Inside a 55 mm robot joint drive, this piece parts the gears from the motor and carries the motor's shaft, which turns at up to 3,700 rpm, in two 10 x 19 x 5 ball bearings side by side. Measured back from the output face, it is clamped in a 51 mm housing bore between the ring gear's end at 22 mm and a housing rib at 24 mm; the rear bearing ends at 40.4 mm, a shaft collar of 11.3 mm passes through in front of the bearings, and a rotor cup with a 23.2 mm bore turns round them. Eight dogs on the ring gear, 5 mm wide, 45 degrees apart and between radii 23.5 and 24.8 mm, must reach the housing past it without loading it, as they carry the drive's 35 N m peak; 1,800 are needed a year.

The job is to hold two bearings true to the gear's bore, so I turn rim and bearing seat in one chucking, from aluminium 7075-T6.

The rim is 2 mm thick, which fills the space between gear and rib, and 50.96 mm across, a slip fit. From it a hub 22 mm across runs back to 40.4 mm. That leaves 0.6 mm all round inside the turning cup, and a 1.5 mm wall round the bearings.

The seat is 10 mm long and 0.016 mm under 19 mm, so the outer rings sit tight. In front of it a 1 mm shoulder stops them, and its 17 mm bore lets the shaft's collar through.

Eight notches are then milled through the rim. At 5.6 mm wide they leave 0.3 mm either side of each dog, and they reach in to radius 22.6 mm, so the torque bypasses this thin piece.

The part in build123d (millimetres):

```python
"""Small bulkhead."""

from dataclasses import dataclass
from build123d import *

Z = Vector(0, 0, 1)


def outline(points):
    """A flat face through points (u, v) or (u, v, corner radius)."""
    with BuildSketch() as sketch:
        Polygon(*[p[:2] for p in points], align=None)
        for p in points:
            if len(p) > 2 and p[2]:
                fillet(sketch.vertices().sort_by_distance((p[0], p[1], 0))[0], p[2])
    face = sketch.sketch.face()
    return face if face.normal_at().Z > 0 else -face


def turned(points, axis=Z, centre=(0, 0, 0)):
    """A round solid from its half section (radius, place along the axis[, corner radius])."""
    solid = Solid.revolve(Plane.XZ * outline(points), 360, Axis.Z)
    return solid.moved(Plane(centre, z_dir=axis).location)


LEAD = 0.4  # lead-in chamfers
SLIP = 0.02  # off the shaft of a slip or bonded fit
SEAT_N7 = 0.016
BOARD_T = 1.6
CAP_DEPTH = 4.8
RIB = (2, 1.2)  # in the housing, behind the bulkhead: height, thickness
DOG_W, DOG_PLAY = 5, 0.3  # the ring gear's dogs: width; play in the bulkhead's notches


@dataclass(frozen=True)
class Drive:
    """One size of joint drive. Its origin is the middle of the output face, Z points out, and places along it are depths below that face."""
    name: str
    can: float
    flange: float
    flange_t: float
    ring_w: float  # of the link's ring behind the flange, which lies round the drive's middle
    screw: float
    mount_angles: tuple
    out_circle: float
    out_angles: tuple
    pilot: tuple  # diameter, height
    dowel: tuple  # through the output flange, from the carrier into the link: diameter, length, height over the face
    dowel_angles: tuple
    dogs: int  # on the back of the reducer's ring; they key it to the housing
    cap_screws: int
    nut_t: float
    bearing: tuple  # crossed rollers: bore, outside, width
    gears: float  # length of the reducer
    plate: float  # where the carrier's plate ends
    motor: tuple  # outside, stack, end winding, stator bore, rotor bore
    ball: tuple  # rotor bearings: bore, outside, width
    tube: tuple  # cable tube: outside, wall
    leads: tuple  # the block in which the bus leads leave the board: radius of its middle, radial length, width, height
    screws: tuple  # lengths: flange, cap
    ratio: float
    rating: tuple  # N m rated and peak, degrees a second

    bearing_end = property(lambda s: s.nut_t + s.bearing[2])
    out_t = property(lambda s: s.nut_t + round(0.4 * s.bearing[2]))
    gear_end = property(lambda s: s.bearing_end + s.gears)
    rib = property(lambda s: s.gear_end + 2)
    stator = property(lambda s: s.rib + 1.5 + s.motor[2])
    motor_end = property(lambda s: s.stator + s.motor[1] + s.motor[2])
    rotor = property(lambda s: (s.stator - s.motor[2] + 3, s.motor_end - 3))
    hub_end = property(lambda s: s.motor_end - 1.6)
    ball_end = property(lambda s: s.hub_end - 3 - s.ball[2] / 2)
    board = property(lambda s: s.motor_end + 1.1)
    length = property(lambda s: round(s.board + BOARD_T + CAP_DEPTH, 1))
    seat = property(lambda s: (s.length - s.ring_w) / 2)
    mount_r = property(lambda s: (s.can + s.flange) / 4 + (0.25 if s.screw > 3 else 0))
    nut_thread = property(lambda s: s.bearing[1] + 1)
    seal = property(lambda s: (s.bearing[0] + s.bearing[2] / 2 + 1, s.bearing[1] - s.bearing[2] / 2 - 1.5))
    cap_d = property(lambda s: min(s.motor[0] + 2, s.can - 2.4))  # the board lies on the ledge between this and the stator's bore
    foot_r = property(lambda s: s.out_circle / 2 + 1.75 * s.screw)
    dog_angles = property(lambda s: range(0, 360, 360 // s.dogs))
    gap_r = property(lambda s: min(s.bearing[1], s.motor[0]) / 2 - 0.05)  # the gaps for the dogs stop short of both seats
    cap_angles = property(lambda s: range(180 // s.cap_screws, 360, 360 // s.cap_screws))


SMALL = Drive("Small", 55, 67, 3, 16, 3, (45, 135, 225, 315), 31, (60, 90, 120, 240, 270, 300), (12, 2), (3, 12, 3), (0,), 8, 3, 3.5, (40, 51, 5), 13.5, 10.5,
              (50, 14, 4, 35, 26), (10, 19, 5), (6.35, 0.5), (16.5, 8, 12, 5), (10, 5), 32, (12, 35, 700))


def down(points):
    """A half section given by depths, as a solid."""
    return turned([(p[0], -p[1], *p[2:]) for p in points])


def bulkhead_section(s):
    r, seat, hub = s.bearing[1] / 2 - SLIP, (s.ball[1] - SEAT_N7) / 2, s.ball[1] / 2 + s.ball[0] / 10 + 0.5
    lip, start = seat - s.ball[2] / 5, s.ball_end - 2 * s.ball[2]
    return [(lip, s.gear_end), (r, s.gear_end), (r, s.rib - LEAD), (r - LEAD, s.rib), (hub, s.rib), (hub, s.ball_end), (seat + 0.3, s.ball_end), (seat, s.ball_end - 0.3), (seat, start), (lip, start)]


s = SMALL

with BuildPart() as part:
    add(down(bulkhead_section(s)))
    with BuildSketch(Plane.XY.offset(-s.rib)):
        with PolarLocations(s.bearing[1] / 2 - RIB[0] - 0.9, s.dogs):
            RectangleRounded(DOG_W + 1, DOG_W + 2 * DOG_PLAY, 1.3, align=(Align.MIN, Align.CENTER))
    extrude(amount=s.rib - s.gear_end, mode=Mode.SUBTRACT)

result = part.part
```
